An optical encoder reads a glass disc on the end of a motor shaft. Something has to hold its circuit board at the right height over the disc. Zero is the metal bracket's rear face.

- Bracket: round rim 37.8 across and 1.2 high, with a notch 3.2 wide and 2.3 deep at 0°; three M3 threads on a 46 circle at 60°, 180° and 300°.
- Board: 54 across, 1.6 thick, underside at 11. The same three screws hold it. It has two 1.6 holes at radius 20, at 120° and 240°, and needs a little play for alignment.
- Disc: 30 across, turning between 7.5 and 8.5.
- Dust and stray light must stay off the disc.
- The board may tilt by 0.08 at most, in air of up to 75 °C.
- Make 30,000 a year.

Three posts would hold the board, but a closed cylinder also keeps dust and light off the disc, and it comes out of a plain two-plate mould. I use PPS-GF40 because the screws clamp it while it is warm. It creeps little, so the height over the disc stays.

It is 11 mm high with a 38 mm bore, which fits over the rim and clears the disc by 2 mm even at the key. The wall is 2 mm, with 1° of draft. Three bosses of 6.8 mm carry the screws straight from board to bracket, so the wall isn't bent.

A key in the bore, 2 wide and 1.8 deep, drops into the rim's notch and lets it seat one way only. On top two pegs of 1.4 mm enter the board's 1.6 holes. They key the board and leave 0.1 mm each way for aligning it before the screws are tightened.

The model, in CadQuery:

```python
"""Board support. A cylinder round the disc, which keeps dust and light from the optics"""

import math
import cadquery as cq

GASKET_Z = 94.5
CORE_DRAFT = 3
MOULD_DRAFT = 1
M3 = 3
CLEAR = {M3: 3.4}
BOARD_T = 1.6
ENCODER_BOARD_Z = 105.5
SUPPORT_CIRCLE = 46
SUPPORT_BORE = 38
SUPPORT_WALL = 2
SUPPORT_BOSS = 6.8
SUPPORT_FILLET = 1
SUPPORT_KEY = (1.8, 2)
PEG_D = 1.4
PEG_ANGLES = (120, 240)


def rise(length, degrees):
    return length * math.tan(math.radians(degrees))


def turned(point, degrees):
    x, y = point
    c, s = math.cos(math.radians(degrees)), math.sin(math.radians(degrees))
    return x * c - y * s, x * s + y * c


def ring_of(point, count):
    return [turned(point, 360 * k / count) for k in range(count)]


BOARD_SCREWS = ring_of((-SUPPORT_CIRCLE / 2, 0), 3)
PEGS = [turned(((SUPPORT_BORE + SUPPORT_WALL) / 2, 0), a) for a in PEG_ANGLES]


def outline(z, inset):
    """The ring with its three screw bosses, blended by fillets and drawn in by the inset."""
    ring = SUPPORT_BORE / 2 + SUPPORT_WALL - inset
    boss = SUPPORT_BOSS / 2 - inset
    fillet = SUPPORT_FILLET + inset
    screw = SUPPORT_CIRCLE / 2
    # Centre of the fillet between ring and boss
    cy = boss + fillet
    cx = math.sqrt((ring + fillet) ** 2 - cy**2)
    k = ring / (ring + fillet)

    wire = cq.Workplane("XY", origin=(0, 0, z)).moveTo(*turned((cx, -boss), 180))
    for a in (180, 300, 420):
        wire = (
            wire.lineTo(*turned((screw, -boss), a))
            .tangentArcPoint(turned((screw, boss), a), relative=False)
            .lineTo(*turned((cx, boss), a))
            .tangentArcPoint(turned((k * cx, k * cy), a), relative=False)
            .tangentArcPoint(turned((k * cx, -k * cy), a + 120), relative=False)
            .tangentArcPoint(turned((cx, -boss), a + 120), relative=False)
        )
    return wire.close().val()


height = ENCODER_BOARD_Z - GASKET_Z
lean = rise(height, MOULD_DRAFT)
support = cq.Workplane(
    obj=cq.Solid.makeLoft([outline(0, 0), outline(height, lean)], True)
)

# Bore, with a key that lets it seat on the bracket one way only
key = (
    cq.Workplane("XY", origin=(SUPPORT_BORE / 2, 0, 0))
    .rect(2 * SUPPORT_KEY[0], SUPPORT_KEY[1])
    .workplane(offset=height)
    .rect(2 * (SUPPORT_KEY[0] + lean), SUPPORT_KEY[1] + 2 * lean)
    .loft(ruled=True)
)
bore = (
    cq.Workplane("XY")
    .circle(SUPPORT_BORE / 2)
    .extrude(height, taper=MOULD_DRAFT)
    .cut(key)
)
support = support.cut(bore)

screw_holes = (
    cq.Workplane("XY")
    .pushPoints(BOARD_SCREWS)
    .circle(CLEAR[M3] / 2 + lean)
    .extrude(height, taper=MOULD_DRAFT)
)
support = support.cut(screw_holes)

# Pegs that key the board
pegs = (
    cq.Workplane("XY", origin=(0, 0, height))
    .pushPoints(PEGS)
    .circle(PEG_D / 2)
    .extrude(BOARD_T, taper=CORE_DRAFT)
)
support = support.union(pegs)

result = support
```
